In each side of a control cabinet's frame, two level rails tie the front post to the rear post. They also carry electrical gear on the side wall. One design is to serve all four places.

- Datum: the middle of the rail's inward face; y runs rearward.
- The posts end in flat returns that face each other at y ±206.5. They are 28 deep, and their inner edges are flush with the rail's inward face. They can be welded to.
- The side panel's skin is 32 behind the inward face.
- Gear to be held: a 35 mm mounting rail on two 5.5 mm tapping screws, at y 25 and 125, and cable clips on single screws at y −75 and 25. Other places at 25 pitch should be free for later use.
- One of the rails takes a welded earth stud with a flange of 14, at y −100 and 15 below the middle. The flange needs flat metal.
- The gear weighs under 1 kg.
- 1,200 a year.

The gear wants a flat face toward the inside, and the posts want a stiff tie. A channel with its flanges turned outward gives both, and leaves no edge inside for cables to rub on. It is cut by laser from DC01, 1.9 thick, and folded twice. Powder goes on with the welded frame, with the earth stud masked.

- **Length 413:** it fits between the returns and is welded at its ends.
- **Flanges 25 deep:** they end within the 28 of the returns, so their whole depth can be welded, and 7 remains to the panel.
- **Web 60 high:** between the bends 52 is flat. That seats the 35 mm rail, and the earth stud's flange, whose edge lies 22 below the middle.
- **Holes:** fifteen of 4.4 at 25 pitch along the middle, from y −175 to 175. The tapping screws cut their own thread. The row is symmetrical, so the rail fits either side of the cabinet.

CAD program (OpenSCAD, mm):

```openscad
// Side rail.

$fn = 96;

DEPTH = 600;
SKIN_T = 1.52;
FRAME_T = 1.9;
TAPPING_PILOT = 4.4;

PANEL_GAP = 4;
FRAME_Y = DEPTH / 2 - SKIN_T - PANEL_GAP;
RECESS_D = 44;
SEAL_W = 44;
RECESS_Y = FRAME_Y - RECESS_D;
OPENING_Y = RECESS_Y - SEAL_W;
GRID_PITCH = 25;
SIDE_RAIL_H = 60;
RAIL_FLANGE = 25;

eps = 0.01;

function row(count, pitch, middle = 0) =
    [for (k = [0 : count - 1]) middle + (k - (count - 1) / 2) * pitch];

// A rectangle below y = 0, its two upper corners rounded.
module round_topped(width, depth, radius) {
    hull() {
        for (side = [-1, 1])
            translate([side * (width / 2 - radius), -radius])
                circle(radius);
        translate([-width / 2, -depth])
            square([width, depth - radius]);
    }
}

// Section of a folded sheet, with an inside bend radius of t.
module u_section(width, depth, t) {
    difference() {
        round_topped(width, depth, 2 * t);
        translate([0, -t])
            round_topped(width - 2 * t, depth - t + eps, t);
    }
}

// A channel along x, its web's face on z = 0 and its flanges down.
module channel(length, width, depth, t) {
    rotate([90, 0, 90])
        linear_extrude(length, center = true)
            u_section(width, depth, t);
}

module side_rail() {
    difference() {
        channel(2 * OPENING_Y, SIDE_RAIL_H, RAIL_FLANGE, FRAME_T);
        for (x = row(15, GRID_PITCH))
            translate([x, 0, -FRAME_T - eps])
                cylinder(d = TAPPING_PILOT, h = FRAME_T + 2 * eps);
    }
}

side_rail();
```
